Design the shelf between the drawer and the screen compartment of a steel cabinet, 546 mm wide and 566 mm deep inside. Positions are from the cabinet's middle, to the right and to the rear. It carries a 3.2 kg computer on four M5 points, 234 x 180 mm apart, about (-110, 40), and a circuit board on six M3 points, three by two at 75 and 90 mm, about (150, 30). Cables and 105 m³/h of cooling air rise through it near the back. The drawer's front ends 6 mm below it. The drawer's lock, 25 mm below, swings a 40 mm cam upward in a plane 269 mm in front of the middle. The door above shuts on a rubber buffer with an M4 stud, 150 mm left of the middle and 15 mm above the shelf's underside. Build rate: 60 cabinets a year.

A tray of 2 mm DC01 with four 25 mm flanges fills the cabinet's plan and is spot-welded to its sides. The flanges point up: turned down, the front one would hang in the drawer's mouth. Standing up, it also carries the door's buffer.

Cables and air share one opening, 340 x 50 mm with 15 mm corners. 105 m³/h through 0.0168 m² make 1.7 m/s before the cables take their share.

The tip of the lock's cam runs on a circle of 40 mm radius, whose centre lies 25 mm below and which cuts the shelf over 2√(40² - 25²) = 62 mm. The slot is 84 x 6 mm.

Computer and buffer are screwed into pressed-in nuts and the board onto pressed-in standoffs, so nobody has to hold a nut from the drawer's side. All holes are laser cut with the outline, before the four bends. The shelf is powder coated with the welded cabinet, its threads masked.

CAD program (build123d, mm):

```python
"""Upper shelf."""

import itertools
from build123d import *

X, Y, Z = Vector(1, 0, 0), Vector(0, 1, 0), Vector(0, 0, 1)
CUT = Mode.SUBTRACT
SIDES = (-1, 1)
SHEET = 2  # all folded sheet; the inside bend radius is one thickness
CLINCH_NUTS = {4: (7.9, 2, 5.4), 5: (8.7, 2, 6.4), 6: (11, 4, 8.7)}  # body, height, hole in the sheet
CAB_HALF = 275
CAB_BACK = 285
CAB_PROUD = 20
CAB_FRONT = -CAB_BACK - CAB_PROUD
SHELF_ZS = (910, 1043)
SHELF_FLANGE = 25
DRAWER_LOCK_L = 35
BUFFER_X, BUFFER_ZS = -150, (SHELF_ZS[0] - 15, SHELF_ZS[1] + 15)
CABLE_WAY = (340, (210, 260), 15)  # through both shelves, and for the cooling air: width, y, corner
COMPUTER_AT = (-110, 40)
COMPUTER_HOLES = [(s * 117, t * 90) for s in SIDES for t in SIDES]
COMPUTER_SCREWS = [(COMPUTER_AT[0] + u, COMPUTER_AT[1] + v) for u, v in COMPUTER_HOLES]
BOARD_AT = (150, 30)
BOARD = (160, 100, 1.6)
STANDOFF = (4.2, 12)
BOARD_HOLES = [(s * (BOARD[0] / 2 - 5), t * (BOARD[1] / 2 - 5)) for s in (-1, 0, 1) for t in SIDES]
BOARD_SCREWS = [(BOARD_AT[0] + u, BOARD_AT[1] + v) for u, v in BOARD_HOLES]


def both(half):
    return (-half, half)


def facing(at, way, x_dir=None):
    return Plane(origin=at, x_dir=x_dir, z_dir=way).location


def boss(d, places, way, length, mode=Mode.ADD):
    with Locations(*[facing(at, way) for at in places]):
        Cylinder(d / 2, length, align=(Align.CENTER, Align.CENTER, Align.MIN), mode=mode)


def drill(d, places, way, depth):
    boss(d, places, way, depth, CUT)


def prism(sketch, way, reach, mode=Mode.ADD):
    extrude(sketch.moved(Location(way * min(reach))), amount=abs(reach[1] - reach[0]), dir=way, mode=mode)


def windows(plane, us, vs, radius):
    """Rounded rectangles, one for each pair of spans."""
    with BuildSketch(plane) as sketch:
        for u, v in itertools.product(us, vs):
            with Locations((sum(u) / 2, sum(v) / 2)):
                RectangleRounded(abs(u[1] - u[0]), abs(v[1] - v[0]), radius)
    return sketch.sketch


def slot(plane, at, length, width, turn=0):
    with BuildSketch(plane) as sketch:
        with Locations(at):
            SlotOverall(length, width, rotation=turn)
    return sketch.sketch


def folded(plane, points):
    """Section of bent sheet: one face follows the points, and the metal lies to their left."""
    line = [Vector(p) for p in points]
    lefts = [Z.cross(b - a).normalized() for a, b in zip(line, line[1:])]
    other = [p + (m + n) * (SHEET / (1 + m.dot(n))) for p, m, n in zip(line, lefts[:1] + lefts, lefts + lefts[-1:])]
    with BuildSketch(plane) as sketch:
        Polygon(*line, *reversed(other), align=None)
        for k in range(1, len(line) - 1):
            outer, inner = (line[k], other[k]) if lefts[k - 1].cross(lefts[k]).Z > 0 else (other[k], line[k])
            fillet(sketch.vertices().sort_by_distance(inner)[0], SHEET)
            fillet(sketch.vertices().sort_by_distance(outer)[0], 2 * SHEET)
    return sketch.sketch


def tray(width, height, depth):
    """A panel with its face on z = 0 and four flanges folded down, relieved at the corners."""
    for plane, way, across, along in ((Plane.XZ, Y, width, height), (Plane.YZ, X, height, width)):
        prism(folded(plane, [(across / 2, -depth), (across / 2, 0), (-across / 2, 0), (-across / 2, -depth)]), way, both(along / 2 - 2 * SHEET))


def cabinet_tray():
    tray(2 * (CAB_HALF - SHEET), 2 * (CAB_BACK - SHEET), SHELF_FLANGE)


def cable_way(wider=0):
    width, (front, back), corner = CABLE_WAY
    return windows(Plane.XY, [both(width / 2 + wider)], [(front - wider, back + wider)], corner + wider)


with BuildPart() as shelf:  # lies with its flanges up, turned over about y
    cabinet_tray()
    prism(cable_way(), Z, (-SHEET, 0), CUT)
    prism(slot(Plane.XY, (0, CAB_FRONT + DRAWER_LOCK_L + 1), 84, 6), Z, (-SHEET, 0), CUT)  # the drawer lock's cam enters here
    drill(CLINCH_NUTS[5][2], [(-x, y) for x, y in COMPUTER_SCREWS], -Z, SHEET)
    drill(STANDOFF[0], [(-x, y) for x, y in BOARD_SCREWS], -Z, SHEET)
    drill(CLINCH_NUTS[4][2], [(-BUFFER_X, SHEET - CAB_BACK, SHELF_ZS[1] - BUFFER_ZS[1])], Y, SHEET)

result = shelf.part
```
